Fitters reach a conveyor's drive chain from below, through a hand hole in the floor of its case. This part closes the hole while the chain runs.

- The hole is 110 × 116 mm with rounded corners.
- Four captive M6 nuts in the floor lie around the same centre, 136 mm apart along the hole's 110 mm side and 96 mm apart along the other.
- The floor is flat for 175 mm in the first direction and 142 mm in the second.
- Screws are M6 × 12 with washers 12 mm across. They are undone with a spanner for each chain inspection.
- No gap may exceed 6 mm. Nothing rests on the part but its own weight and dripping oil.
- Dry, dusty hall. 200 a year.

With no load to carry, a flat sheet is enough. I use 2 mm S235, laser cut and powder coated; it needs no folds, because it lies against a flat floor and is screwed at four points.

The size follows from hole and screws. 160 mm one way puts 12 mm of sheet beyond each screw's centre, room for the washer, and laps the hole by 25 mm. 138 mm the other way laps it by 11 mm and stays on the flat of the floor. The corners have a 6 mm radius, so they don't catch hands.

The four holes are 6.6 mm on 136 × 96 mm, enough play to start every screw by hand from below.

The model, in OpenSCAD:

```openscad
// Case cover. It comes off to fit, oil and feel the drive chain, and to reach the hub screws.

$fn = 96;

CAP_T = 2;
CORNER_R = 6;
CLEAR_M6 = 6.6;
CASE_COVER = [160, 138];
CASE_COVER_SCREWS = [136, 96];

module rounded_rectangle(size, r) {
    offset(r = r)
        square([size.x - 2 * r, size.y - 2 * r], center = true);
}

linear_extrude(height = CAP_T)
    difference() {
        rounded_rectangle(CASE_COVER, CORNER_R);
        for (x = [-1, 1], y = [-1, 1])
            translate([x * CASE_COVER_SCREWS.x / 2, y * CASE_COVER_SCREWS.y / 2])
                circle(d = CLEAR_M6);
    }
```
